This part is the upper half of a telescopic corner leg in a plinth that carries an equipment cabinet. Datum: the outer vertical corner at the level of the cabinet's base; x along the front, y along the side, z downward, right-handed.

- Carry 2.45 kN from the cabinet at x 36.5, y 32, where an M8 cage nut needs a 12.3 mm square hole.
- Two rails lie against the inner faces from z 26 to 74. Their M6 bolts cross at z 50: at x 22.5 and 64 in front, at y 22.5 and 55 on the side.
- A lower leg slides on the outer faces. One M6 bolt through each face, 22.5 mm from the corner at z 175, fixes it. The installer holds the lower leg with one hand and fits these bolts from outside with the other.
- At the lowest setting the lower leg's inside radius begins at z 194.
- A tile support beside the leg needs everything beyond x 73.5.
- Dry indoor air; 3,000 a year.

The hard requirement is 2.45 kN on a flat seat well away from the corner. I punch the leg from 3 mm galvanised S350GD+Z275 (listed as DX51D) and fold it twice, seat first. Held by its front bend alone, the seat would see 2,450 x 26 / (66.5 x 3² / 6) = 640 MPa. So it reaches over the end of the side face, 0.2 mm clear, and beds there under load. Two walls then carry it without a weld. A 6.5 mm square relief separates the bends.

The faces are 73 and 64 mm wide, which leaves 9 mm from the outer rail bolts to the free edges. The length is 190 mm: 15 mm beyond the height bolts and 4 mm short of the lower leg's radius. At z 175 the holes are 8.75 mm, for clinch nuts pressed in from inside; the other round holes are 7 mm. They continue up the column at 25 mm pitch, and the one at z 50 takes the rail's corner bolt. The free lower corners are chamfered by 5 mm.

The part in CadQuery (millimetres):

```python
"""Upper leg RH. Lies seat down, with its outer corner on the z axis."""

import cadquery as cq

SEAM = 0.5  # between folded edges
TIP = 2  # chamfer on the free corners of seats, soles and ledges
LEG_T = 3  # set by the rated load on the seat
LEG_FRONT, LEG_SIDE = 73, 64  # faces of the upper leg; the lower leg wraps round it
UPPER_L = 190
LOWER_L = 190
STEP, HOLES = 25, 7
COLUMN = 22.5  # from the upper leg's corner to its holes
END = 15  # from a leg's open end to its first hole
EDGE = 9  # from a leg's free edge to the outer frame bolt
CHAMFER = 5
RELIEF = 2 * LEG_T + SEAM  # square relief where a leg's two bends meet
BED = 0.2  # the seat or sole lies over the end of the side face, and beds on it under load
SEAT_HOLE = 12.3  # the square hole that an M8 cage nut takes
BOLT_HOLE = 7
CLINCH_HOLE = 8.75
PAD_H = 8
SPANNER_ROOM = 6
BUSH_FLANGE = 1.5
Z_SOLE = PAD_H + SPANNER_ROOM + BUSH_FLANGE
Z_LAP = Z_SOLE + LOWER_L - END
Z_SEAT = Z_LAP - END + UPPER_L
Z_RAIL = Z_LAP + (HOLES - 2) * STEP


def angle_section(workplane, a, b, t):
    """A strip folded once, with its outer corner at the origin."""
    return (
        workplane.moveTo(2 * t, 0)
        .lineTo(a, 0)
        .lineTo(a, t)
        .lineTo(2 * t, t)
        .tangentArcPoint((t, 2 * t), relative=False)
        .lineTo(t, b)
        .lineTo(0, b)
        .lineTo(0, 2 * t)
        .tangentArcPoint((2 * t, 0), relative=False)
        .close()
    )


def leg_body(front, side, length):
    """An angle that rises from a plate folded off its front face."""
    angle = angle_section(cq.Workplane("XY", origin=(0, 0, RELIEF)), front, side, LEG_T).extrude(length - RELIEF)
    plate = (
        angle_section(cq.Workplane("YZ", origin=(RELIEF, 0, 0)), side, RELIEF, LEG_T)
        .extrude(front - RELIEF)
        .edges("|Z")
        .edges(cq.selectors.NearestToPointSelector((front, side, LEG_T / 2)))
        .chamfer(TIP)
    )
    # The plate reaches over the side face, which ends just clear of it
    reach = cq.Workplane("XY", origin=(SEAM, RELIEF, 0)).box(RELIEF, side - RELIEF, LEG_T, centered=False)
    side_end = cq.Workplane("XY", origin=(0, RELIEF, LEG_T + BED)).box(LEG_T, side - RELIEF, RELIEF, centered=False)
    return angle.union(plate).union(reach).union(side_end)


def upper_holes(face):
    """Holes in one face of the upper leg: from the corner, from the seat, diameter. The first step, at the open end, takes a nut."""
    column = [(COLUMN, UPPER_L - END - i * STEP, BOLT_HOLE if i else CLINCH_HOLE) for i in range(HOLES)]
    return column + [(face - EDGE, Z_SEAT - Z_RAIL, BOLT_HOLE)]


leg = leg_body(LEG_FRONT, LEG_SIDE, UPPER_L).faces(">Z").edges(">X or >Y").chamfer(CHAMFER)

for plane, face in (("XZ", LEG_FRONT), ("YZ", LEG_SIDE)):
    for along, z, d in upper_holes(face):
        leg = leg.cut(cq.Workplane(plane).center(along, z).circle(d / 2).extrude(LEG_T, both=True))

leg = leg.cut(
    cq.Workplane("XY")
    .center(LEG_FRONT / 2, LEG_SIDE / 2)
    .rect(SEAT_HOLE, SEAT_HOLE)
    .extrude(LEG_T)
)

result = leg
```
